A rotor arm of 45 mm aluminium tube needs a hard seat for its inner tilt bearing and a drive for the lever that twists it. With the tube's inboard end as zero and outboard positive, the 50 mm bore bearing lies from -2 to 10 mm, a spacer of 50.2 mm bore follows outboard of it, and the 10 mm thick lever, whose 46.2 mm bore has two flats 42.04 mm apart with 3.5 mm radii in the corners, lies from -17.5 to -7.5 mm; an M40 × 1.5 locknut, 9 mm thick, clamps lever, distance ring and bearing together from inboard, and a 32 mm cable bush enters the same end. It passes 60 N m of tilting torque and 3.2 kN of radial load, outdoors under a cover, at twenty pieces a year.

Between a 45 mm tube and a 50 mm bearing only 2.4 mm of wall is left, and that wall is also a bearing seat. That calls for steel: 42CrMo4, turned from hollow bar, with the seat ground.

The piece is 130 mm long. It reaches 100 mm over the tube, where it is bonded, and 30 mm beyond it for lever and nut. Two 5 mm pins in one cross hole, 73 mm from the tube's end, back up the bond. Alone they would carry 60 N m at 22.5 mm radius, 1.33 kN each or 68 MPa.

Two milled flats, 42 mm apart, drive the lever without a key. Their 46 mm seat runs 1.5 mm past the lever, so the nut clamps the lever against the stack and never against the step. Left sharp, the four edges where flats and seat meet would foul the radii in the lever's bore by 0.03 mm. They are chamfered 0.5 mm, which clears those radii by 0.02 mm, and the lever slides on. The thread's run-out groove is 37.7 mm across, which leaves 2.8 mm of steel round the 32 mm bore.

The model, in build123d:

```python
"""Inner journal. Its axis is z, outboard positive, and the tube's inboard end lies at z = 152. The horn is the lever."""

import math
from build123d import *

SIDES = (1, -1)  # one flat and the opposite one
TUBE_D = 45
TUBE_FROM = 152
BOND_D = TUBE_D + 0.2  # bores that are bonded on the tube
PIN_D = 5
PIN_XS = (225, 312)
PIN_GRIP = 0.02  # holes that hold a dowel are reamed so much smaller
TILT_BEARING = (50, 72, 12)  # ISO 15 size 61910
HORN_X, HORN_T, HORN_SEAT, HORN_FLATS = 134.5, 10, 46, 42
HORN_CHAMFER = 0.5  # on the seat's four edges beside the flats; sharp ones would foul the radii in the horn's bore
TILT_NUT = (40, 58, 9)
JOURNAL_FROM, JOURNAL_TO, JOURNAL_BORE = 122, 252, 32
UP = (Align.CENTER, Align.CENTER, Align.MIN)
X = Vector(1, 0, 0)
Z = Vector(0, 0, 1)


def run(points, aside=0.0, closed=False):
    """Lines and arcs through corners (x, y) or (x, y, radius), shifted to the left by aside."""
    spots = [Vector(*p[:2]) for p in points]
    marks = []
    for k, (here, given) in enumerate(zip(spots, points)):
        come = (here - spots[k - 1] if k or closed else spots[1] - here).normalized()
        go = (spots[(k + 1) % len(spots)] - here).normalized() if closed or k + 1 < len(spots) else come
        turn, radius = math.atan2(come.cross(go).Z, come.dot(go)), given[2] if len(given) > 2 else 0
        reach = radius * math.tan(abs(turn) / 2)
        middle = here + Z.cross(come + go).normalized() * (math.copysign(radius / math.cos(turn / 2) - radius, turn) + aside)
        marks.append((here - come * reach + Z.cross(come) * aside, middle, here + go * reach + Z.cross(go) * aside))
    edges = []
    for k, (a, b, c) in enumerate(marks):
        if (c - a).length > 1e-6:
            edges.append(Edge.make_three_point_arc(a, b, c))
        if (closed or k + 1 < len(marks)) and ((after := marks[(k + 1) % len(marks)][0]) - c).length > 1e-6:
            edges.append(Edge.make_line(c, after))
    return edges


def outline(points):
    """The face inside corners (x, y) or (x, y, radius)."""
    face = Face(Wire(run(points, closed=True)))
    return face if face.normal_at().Z > 0 else -face


def half_section(points):
    """Half of a turned piece in the XZ plane, from corners (diameter, z), or (diameter, z, chamfer); a negative chamfer is a radius."""
    corners = []
    for k, (d, z, *edge) in enumerate(points):
        if edge and edge[0] > 0:
            here = Vector(d / 2, z)
            ways = [(Vector(p[0] / 2, p[1]) - here).normalized() for p in (points[k - 1], points[(k + 1) % len(points)])]
            corners += [tuple(here + way * edge[0])[:2] for way in ways]
        else:
            corners.append((d / 2, z, -edge[0] if edge else 0))
    return Plane.XZ * outline(corners)


def turned(points):
    with BuildPart() as piece:
        revolve(half_section(points), Axis.Z)
    return piece.part


def ring_profile(bore, outside, length, edge=0.3):
    return [(bore, 0, edge), (outside, 0, edge), (outside, length, edge), (bore, length, edge)]


def at(point, way=Z, across=None):
    """A place at point, with its z along way and its x along across."""
    return Plane(origin=Vector(point), z_dir=Vector(way), x_dir=across and Vector(across)).location


THREAD_TO, RELIEF_D, RELIEF_W = HORN_X + 1.5, TILT_NUT[0] - 2.3, 3  # nut and horn stay 1.5 short of their shoulders; the stack scatters by 0.8
INNER_JOURNAL = [(JOURNAL_BORE, JOURNAL_FROM, 1), (TILT_NUT[0], JOURNAL_FROM, 1.2), (TILT_NUT[0], THREAD_TO), (HORN_SEAT, THREAD_TO, 0.5),
                 (HORN_SEAT, THREAD_TO + HORN_T),
                 (TILT_BEARING[0], THREAD_TO + HORN_T, 0.8), (TILT_BEARING[0], JOURNAL_TO, 0.5), (BOND_D, JOURNAL_TO, 0.5), (BOND_D, TUBE_FROM),
                 (JOURNAL_BORE, TUBE_FROM)]

with BuildPart() as journal:
    revolve(half_section(INNER_JOURNAL), Axis.Z)
    with Locations((0, 0, THREAD_TO - RELIEF_W)):  # the thread's run-out
        add(turned(ring_profile(RELIEF_D, HORN_SEAT, RELIEF_W, 0)), mode=Mode.SUBTRACT)
    with Locations(*[(0, k * (HORN_FLATS / 2 + 5), THREAD_TO) for k in SIDES]):  # the flats that drive the horn
        Box(HORN_SEAT, 10, HORN_T, align=UP, mode=Mode.SUBTRACT)
    slope = math.acos(HORN_FLATS / HORN_SEAT) / 2  # between a flat and the chamfers beside it
    reach = HORN_SEAT / 2 * math.cos(slope) - HORN_CHAMFER * math.sin(slope)  # from the axis to a chamfer
    with Locations(*[Rot(0, 0, side + k * math.degrees(slope)) * Pos(0, reach + 5, THREAD_TO) for side in (0, 180) for k in SIDES]):
        Box(HORN_SEAT, 10, HORN_T, align=UP, mode=Mode.SUBTRACT)
    with Locations(at((0, 0, PIN_XS[0]), X)):
        Cylinder((PIN_D - PIN_GRIP) / 2, TILT_BEARING[0] + 2, mode=Mode.SUBTRACT)

result = journal.part
```
